Behind its elbow, a robot's forearm is driven by a rod. Two cheeks, one on each side of the rod's eye, pass the rod's force into the forearm. Both should be the same piece.

From the elbow axis: the pin lies 400 behind, level with the axis. It is 50 mm across in the cheek on its cap's side; in the other, its 40 mm end sits in a sleeve that is 50 mm across. On one side its cap, 76 across, is held by four M5 screws on a 63 mm circle at 45°. The forearm's side plates are 117.3 apart inside; their rear edge slopes from 256 behind, 16 up, to 364 behind, 170 up. Between them a floor ends 256 behind, with its top 28.7 up. The eye is 60 wide and needs at least 2 mm on each side.

The rod pulls and pushes with up to 54 kN, shared equally. It all gets welded, then bored in line. 600 a year.

Between eye and side plate there is (117.3 - 60) / 2 = 28.6 mm, and the cheek takes 25.4 mm of it. That leaves 3.2 mm beside the eye.

Each cheek carries 27 kN. Round the 50 mm bore the outline has a radius of 50 mm, so 25 mm of metal remains. Through the M5 holes that is 2 × 20 × 25.4 = 1,016 mm², or 27 MPa. From there the plate widens forward and up to 192 mm, so that it overlaps the side plate for a long weld. Its foot stands on the floor, and past the floor's end the edge turns down to the pin in a 30 mm hollow, without a notch.

S355 plate is plasma cut and tumbled. The bore and the threads are made after welding, since heat would shift them. Both cheeks have the four M5 threads, so one piece serves either side.

CAD program (build123d, mm):

```python
"""Tail cheek."""

import math
from dataclasses import dataclass
from build123d import *

CRANK = 400  # the forearm's tail has the same length
LEAD_IN = 1
EDGE_BREAK = 0.5
T13 = 12.7
T25 = 25.4
PITCH = {3: 0.5, 4: 0.7, 5: 0.8, 6: 1, 8: 1.25, 10: 1.5, 12: 1.75, 14: 2, 16: 2, 20: 2.5}
TAP_DRILL = {3: 2.5, 4: 3.3, 5: 4.2, 6: 5, 8: 6.8, 10: 8.5, 12: 10.2, 14: 12, 16: 14, 20: 17.5}
NEAR = (0, -1, 0)
EYE_R = 50


@dataclass(frozen=True)
class Taper:
    """A taper roller bearing, with the seal that runs beside it."""

    name: str
    bore: float
    od: float
    width: float
    cone: float
    cup: float
    rollers: int
    roller_d: float
    angle: float
    track: float
    seal: float
    grams: tuple


EYE_BEARING = Taper("32008", 40, 68, 19, 19, 14.5, 22, 6.6, 13.9, 50, 8, (89, 181))
TAIL_FLOOR_Z, TAIL_FLOOR, TAIL_FLOOR_TO = 16, T13, 256
TAIL_CHEEK = [(200, TAIL_FLOOR_Z + TAIL_FLOOR + 10, 10), (TAIL_FLOOR_TO + 4, TAIL_FLOOR_Z + TAIL_FLOOR - 30, -30), (CRANK, 0, EYE_R), (330, 60, 82), (290, 180, 12), (205, 150, 15)]
TAIL_PCD = 63


def polar(radius, angle):
    return radius * math.cos(math.radians(angle)), radius * math.sin(math.radians(angle))


def ring(pcd, count, start=0.0):
    return [polar(pcd / 2, start + 360 * k / count) for k in range(count)]


def at_y(y, points):
    return [(p[0], y, p[1]) for p in points]


def rounded(points):
    """Lines through the points (x, y), with an arc at each corner that has a radius (x, y, r)."""
    spots, edges, corners = [Vector(*p[:2]) for p in points], [], []
    for k, (p, spot) in enumerate(zip(points, spots)):
        if len(p) < 3 or not p[2]:
            corners.append([spot])
            continue
        back, on = (spots[k - 1] - spot).normalized(), (spots[(k + 1) % len(spots)] - spot).normalized()
        half = math.acos(back.dot(on)) / 2
        leg, rise = p[2] / math.tan(half), p[2] / math.sin(half) - p[2]
        corners.append([spot + back * leg, spot + (back + on).normalized() * rise, spot + on * leg])
    for k, corner in enumerate(corners):
        if len(corner) == 3:
            edges.append(Edge.make_three_point_arc(*corner))
        following = corners[(k + 1) % len(corners)][0]
        if following != corner[-1]:
            edges.append(Edge.make_line(corner[-1], following))
    return Wire(edges)


def outline(points):
    face = Face(rounded(points))
    return face if face.normal_at().Z > 0 else -face


def tangent(a, b):
    """The ends of the line that runs anticlockwise from circle a to circle b, each (x, y, r); a negative radius is a hollow."""
    way = math.atan2(b[1] - a[1], b[0] - a[0]) - math.acos((a[2] - b[2]) / math.dist(a[:2], b[:2]))
    return [Vector(c[0] + c[2] * math.cos(way), c[1] + c[2] * math.sin(way)) for c in (a, b)]


def belt(circles):
    """The face inside a belt laid anticlockwise round the circles."""
    lines, edges = [tangent(a, b) for a, b in zip(circles, circles[1:] + circles[:1])], []
    for before, line, circle in zip(lines[-1:] + lines, lines, circles):
        if circle[2]:
            edges.append(Edge.make_tangent_arc(before[1], before[1] - before[0], line[0]))
        edges.append(Edge.make_line(*line))
    return Face(Wire(edges))


def slab(face, y0, y1, taper=0, mode=Mode.ADD):
    """Extrudes an outline in x and z from y0 to y1."""
    return extrude(Plane.XZ.offset(-y0) * face, amount=abs(y1 - y0), dir=(0, y1 - y0, 0), taper=taper, mode=mode)


@dataclass(frozen=True)
class Holes:
    """Equal holes: their mouths, and the way out of the metal. Kinds: drilled, tapped, or bored to a fit."""

    name: str
    at: list
    out: tuple
    d: float
    depth: float
    kind: str = "drilled"
    through: bool = False
    sink: tuple = ()
    point: float = 140
    fine: float = 0  # the pitch, if it isn't coarse
    broken: bool = False  # the mouth's edge is taken off

    @property
    def mouth(self):
        return self.sink[0] if self.sink else self.d

    @property
    def pitch(self):
        return self.fine or PITCH[self.d]

    @property
    def tap_drill(self):
        return self.d - self.fine if self.fine else TAP_DRILL[self.d]

    @property
    def drilled_depth(self):
        return self.depth + (3 * self.pitch if self.kind == "tapped" and not self.through else 0)

    def seats(self, lift=0.0):
        """Where screws stand whose heads bear so far outside the mouths, or else on the counterbores' floors."""
        return [Plane(p, z_dir=self.out).offset(lift - (self.sink[1] if self.sink and not lift else 0)).location for p in self.at]

    def threads(self):
        ends = [tuple(Vector(p) - Vector(self.out) * self.depth) for p in self.at]
        return [{"male": False, "d": self.d, "pitch": self.pitch, "from": a, "to": b} for a, b in zip(self.at, ends)]

    def cut(self):
        r, end = self.d / 2, -self.depth
        if self.sink:
            points = [(self.sink[0] / 2, 0), (self.sink[0] / 2, -self.sink[1]), (r, -self.sink[1]), (r, end)]
        elif self.kind == "bored":
            points = [(r + LEAD_IN / 2, 0), (r, -LEAD_IN / 2), (r, end)]
        else:
            points = [(r, 0), (r, end)]
        if self.broken:
            points[:1] = [(self.mouth / 2 + EDGE_BREAK, 0), (self.mouth / 2, -EDGE_BREAK)]
        if self.kind == "tapped" and not self.through:
            r, end = self.tap_drill / 2, -self.drilled_depth
            points += [(r, -self.depth), (r, end)]
        tip = 0 if self.through or self.kind == "bored" else r / math.tan(math.radians(self.point / 2))
        tool = Solid.revolve(Plane.XZ * outline([(0, 0), *points, (0, end - tip)]), 360, Axis.Z)
        with Locations(*[Plane(p, z_dir=self.out) for p in self.at]):
            add(tool, mode=Mode.SUBTRACT)


def tapped(name, at, out, size, depth, through=False):
    return Holes(name, at, out, size, depth, "tapped", through)


def bored(name, at, out, d, depth, through=False):
    return Holes(name, at, out, d, depth, "bored", through)


def drill(*patterns):
    for holes in patterns:
        holes.cut()


TRACK = EYE_BEARING.track
TAIL_RING = ring(TAIL_PCD, 4, 45)
TAIL_BORES = bored("pin bore", [(CRANK, 0, 0)], NEAR, TRACK, T25, True)
TAIL_CAP_HOLES = tapped("cap screw holes", at_y(0, [(CRANK + x, z) for x, z in TAIL_RING]), NEAR, 5, T25, True)

with BuildPart() as cheek:
    slab(belt(TAIL_CHEEK), 0, T25)
    drill(TAIL_BORES, TAIL_CAP_HOLES)

result = cheek.part
```
